- Closes the rear of an engine-mounted actuator against dust, oil and diesel mist, and guards a moving shaft end.
- Datum: the rear face of a snap ring inside the housing's collar; distances count rearward.
- Collar: bore 65 mm, rim at 10.5 mm. The cover sits in it for good and stops on the snap ring.
- Inside, all on the axis: a flange 58 mm across with screw heads up to 5.5 mm; a barrel 39.5 mm across up to 29 mm; a spring 22 mm across; a plate 22.5 mm across whose rear is at 66 mm; a shaft 8 mm across that ends at 68.4 mm. Plate and shaft only move forward from there.
- Room outside: 85 mm square, up to 87.5 mm.
- No load but handling and engine vibration.
- 3,000 units yearly.

A deep, closed cap with no load calls for thin sheet. It is deep-drawn from 0.8 mm stainless steel, which needs no plating after drawing.

The wall is 63.6 mm across, up to a rounded shoulder at 55.5 mm. From there a blunt cone, 35 mm at its base and 20.5 mm at its tip, closes round the spring plate with at least 0.6 mm to spare. It ends at 71.5 mm outside, which leaves 2.3 mm behind the shaft.

At the open end the wall steps out to a skirt, 10.3 mm long, so the step begins just inside the collar's rim. A press fit of 0.08 mm is finer than drawing holds. The skirt is therefore drawn 0.12 mm larger a side and turned to 65.08 mm, which leaves 0.68 mm of wall. Its first 1.2 mm taper by 0.3 mm a side, to start it straight in the bore. Retaining compound under the skirt seals the joint.

The model, in build123d:

```python
"""Cover."""

import math
from build123d import *

COLLAR_D = 72
COVER_SEAT_D = 65
COVER_D, SHOULDER_Z, SHOULDER_R = 63.6, 55.5, 3.5
CONE_D, CONE_TIP_D, CONE_H, CONE_ROOT_R, CONE_TIP_R = 35, 20.5, 16, 2.5, 3
STEP_L, STEP_R = 1, 1
COVER_T, SKIRT_L, COVER_PRESS = 0.8, 10.3, 0.08  # the skirt stops on the lock ring
SKIRT_STOCK, SKIRT_LEAD_IN, SKIRT_LEAD_L = 0.12, 0.3, 1.2  # the skirt is drawn so much larger a side, and turned to its fit
SKIRT_D = COVER_SEAT_D + COVER_PRESS


def half_section(*points):
    """Half of a turned piece's section, from (diameter, z) corners."""
    return Polygon(*[(d / 2, z) for d, z in points], align=None)


def corners(sketch, *points):
    """The corners of a half section at these (diameter, z)."""
    return [min(sketch.vertices(), key=lambda v: math.hypot(v.X - d / 2, v.Y - z)) for d, z in points]


def cover_form(inset, run_out=0):
    """The drawn cover's outside as a solid, or with inset the face that lies so far inside it; run_out lengthens the skirt."""
    skirt, wall = SKIRT_D + 2 * SKIRT_STOCK - 2 * inset, COVER_D - 2 * inset
    cone, step = math.atan2((CONE_D - CONE_TIP_D) / 2, CONE_H), math.atan2((skirt - wall) / 2, STEP_L)
    cone_in, step_in = 2 * inset * math.tan((math.pi / 2 - cone) / 2), inset * math.tan(step / 2)
    shoulder, tip = SHOULDER_Z - inset, SHOULDER_Z + CONE_H - inset
    bends = {(skirt, SKIRT_L - step_in): STEP_R + COVER_T - inset, (wall, SKIRT_L + STEP_L - step_in): STEP_R + inset, (wall, shoulder): SHOULDER_R - inset,
             (CONE_D - cone_in, shoulder): CONE_ROOT_R + inset, (CONE_TIP_D - cone_in, tip): CONE_TIP_R - inset}
    with BuildPart() as form:
        with BuildSketch(Plane.XZ) as body:
            half_section((0, -run_out), (skirt, -run_out), *bends, (0, tip))
            for corner, radius in bends.items():
                fillet(corners(body, corner), radius)
        revolve(axis=Axis.Z)
    return form.part


outside, inside = cover_form(0), cover_form(COVER_T)
with BuildPart() as cover:
    add(outside)
    add(inside, mode=Mode.SUBTRACT)
    with BuildSketch(Plane.XZ):
        half_section((SKIRT_D - 2 * SKIRT_LEAD_IN, 0), (COLLAR_D, 0), (COLLAR_D, SHOULDER_Z), (SKIRT_D, SHOULDER_Z), (SKIRT_D, SKIRT_LEAD_L))
    revolve(axis=Axis.Z, mode=Mode.SUBTRACT)

result = cover.part
```
